- Keeps welding current out of a robot's wrist, where it would pit the bearings. It sits between the tool flange and the aluminium torch adapter, and centres one on the other.
- Datum: the flange's front face, distances forward.
- Flange: 75 mm outside, 50 mm bore, six M4 threads on a 64 mm circle, the first at 0°, and a 4 mm insulating pin on the same circle at 15°.
- Adapter: 86 mm across at its rear rim, held by the six screws, which stand in insulating sleeves of 6 mm diameter.
- A plastic cable liner has a collar, 52.6 mm across, from 0 to 5.8 mm; it must stay free of clamping.
- A steel ring of the wrist that doesn't turn, 83 mm inside and 104 mm outside, has its front at −4 mm.
- Carries an 8 kg tool through hard starts and stops.
- Spatter, heat, metal dust. 1,500 a year.

The screws clamp straight through this part, so it has to insulate without creeping. Phenolic laminate does both and turns cleanly.

The web between flange and adapter is 6 mm thick, 0.2 mm more than the liner's collar, which therefore stays loose in the 53 mm bore.

A skirt reaches 2 mm back over the flange and a rim 3 mm forward round the adapter. Both are turned 0.02 mm a side larger than what they centre. The skirt stops 2 mm short of the fixed ring.

These lips also lengthen the way for current over the dusty outside. With a 92 mm outside it runs 3 mm across the front rim, 11 mm along the outside and 8.5 mm back in to the flange: 22.5 mm in all. To the fixed ring, which is steel too, it is shorter: 3 mm, 11 mm and the 2 mm gap, 16 mm in all. In the bore, under the liner's collar, it is 6 mm.

Six holes of 6.2 mm pass the screws' sleeves, and one of 4.1 mm the pin.

The model, in build123d:

```python
"""Insulating spacer. Z points forward, and the flange's front face, the datum, lies at Z = 75."""

import math
from typing import NamedTuple
from build123d import *

UP, FORWARD, RIGHT = Location(), Plane.YZ.location, Plane.XZ.location
PITCH = {3: 0.5, 4: 0.7, 5: 0.8, 6: 1, 8: 1.25, 10: 1.5, 12: 1.75, 16: 2}
CLEARANCE = {3: 3.4, 4: 4.5, 5: 5.5, 6: 6.6, 8: 9, 10: 11, 12: 13.5, 16: 18}
COUNTERBORE = {3: 6.5, 4: 8, 5: 10, 6: 11, 8: 15, 10: 18, 12: 20, 16: 34}
CENTRE = ((0, 0),)


def polar(radius, angle, centre=(0, 0)):
    return centre[0] + radius * math.cos(math.radians(angle)), centre[1] + radius * math.sin(math.radians(angle))


def circle_of(diameter, count, start=0, centre=(0, 0)):
    return tuple(polar(diameter / 2, start + 360 * k / count, centre) for k in range(count))


class Holes(NamedTuple):
    """Round cuts from one level to another. kind: drill, tap, tap through, fine tap, flat, ream or bore; lead: the chamfer at the mouth."""
    frame: Location
    top: float
    floor: float
    d: float
    spots: tuple = CENTRE
    kind: str = "bore"
    lead: float = 0


class Pocket(NamedTuple):
    """A milled face, pocket or window: an outline of (u, v, corner radius), cleared from one level to another."""
    frame: Location
    top: float
    floor: float
    outline: tuple


class Mark(NamedTuple):
    """A zero mark: a 90 degree groove in a face at a level that looks toward way, along a radius of the frame from inner to outer."""
    frame: Location
    top: float
    way: int
    angle: float
    inner: float
    outer: float

    @property
    def floor(self):
        return self.top - self.way * MARK_DEEP


class Bolts(NamedTuple):
    """A set of screws: their heads bear at the level seat and stand toward way."""
    frame: Location
    way: int
    seat: float
    spots: tuple
    size: int
    length: float
    standard: str = "ISO4762"

    def own(self):
        """The same set, for a round piece that is drawn about the frame's Z."""
        return self._replace(frame=UP)

    def clear(self, top, floor):
        return Holes(self.frame, top, floor, CLEARANCE[self.size], self.spots, "drill")

    def sunk(self, top):
        return Holes(self.frame, top, self.seat, COUNTERBORE[self.size], self.spots, "flat")

    def tapped(self, top, through=None):
        floor = self.seat - self.way * (self.length + math.ceil(4 * PITCH[self.size])) if through is None else through
        return Holes(self.frame, top, floor, self.size, self.spots, "tap" if through is None else "tap through")


FLANGE_REACH = 75
MARK_DEEP = 1  # the depth of a zero mark; this part has none
FIT = 0.02
PASSAGE = 50
TOOL_BOLTS = Bolts(FORWARD, 1, 88, circle_of(64, 6), 4, 20)
TOOL_PIN = (polar(32, 15),)
INSULATOR = ((37.5 + FIT, FLANGE_REACH - 2), (46, FLANGE_REACH - 2), (46, 84), (43 + FIT, 84), (43 + FIT, 81), (PASSAGE / 2 + 1.5, 81), (PASSAGE / 2 + 1.5, FLANGE_REACH), (37.5 + FIT, FLANGE_REACH))


def sketch_of(outline):
    """A polygon of (u, v) or (u, v, corner radius)."""
    corners = [corner[:2] for corner in outline]
    clockwise = sum(a[0] * b[1] - a[1] * b[0] for a, b in zip(corners, corners[1:] + corners[:1])) < 0
    with BuildSketch() as sketch:
        Polygon(*corners[::-1 if clockwise else 1], align=None)
        for u, v, *radius in outline:
            if radius and radius[0]:
                fillet(sketch.vertices().sort_by_distance((u, v, 0))[0], radius[0])
    return sketch.sketch.face()


def turn(profile, frame=UP, mode=Mode.ADD):
    """Revolves an outline of (radius, level) about the frame's Z."""
    return revolve(frame * RIGHT * sketch_of(profile), Axis.Z.located(frame), mode=mode)


def raise_from(outline, low, high, frame=UP, mode=Mode.ADD):
    """Extrudes an outline from one level to another."""
    face = outline if isinstance(outline, Face) else sketch_of(outline)
    return extrude(frame * Pos(0, 0, low) * face, high - low, dir=Axis.Z.located(frame).direction, mode=mode)


def room_of(feature):
    """The solids that a mark, a pocket or a set of holes takes away."""
    if isinstance(feature, Mark):
        with BuildPart() as groove:
            raise_from(((0, feature.floor), (MARK_DEEP, feature.top), (-MARK_DEEP, feature.top)), feature.inner, feature.outer, FORWARD)
            for end in (feature.inner, feature.outer):
                turn(((0, feature.floor), (MARK_DEEP, feature.top), (0, feature.top)), Pos(end, 0))
        return [feature.frame * Rot(0, 0, feature.angle) * groove.part.solid()]
    if isinstance(feature, Pocket):
        return [feature.frame * Pos(0, 0, feature.top) * Solid.extrude(sketch_of(feature.outline), (0, 0, feature.floor - feature.top))]
    way, radius = math.copysign(1, feature.top - feature.floor), feature.d / 2
    mouth = ((radius, feature.top - way * feature.lead), (radius + feature.lead, feature.top)) if feature.lead else ((radius, feature.top),)
    hole = Solid.revolve(RIGHT * sketch_of(((0, feature.floor), (radius, feature.floor), *mouth, (0, feature.top))), 360, Axis.Z)
    return [feature.frame * Pos(u, v) * hole for u, v in feature.spots]


def cut(*features):
    """Takes holes and pockets out of the part that is being built."""
    for feature in features:
        add(room_of(feature), mode=Mode.SUBTRACT)


INSULATOR_CUTS = (Holes(UP, 81, FLANGE_REACH, 6.2, TOOL_BOLTS.spots, "drill"), Holes(UP, 81, FLANGE_REACH, 4.1, TOOL_PIN, "drill"))

with BuildPart() as spacer:
    turn(INSULATOR)
    cut(*INSULATOR_CUTS)

result = spacer.part
```
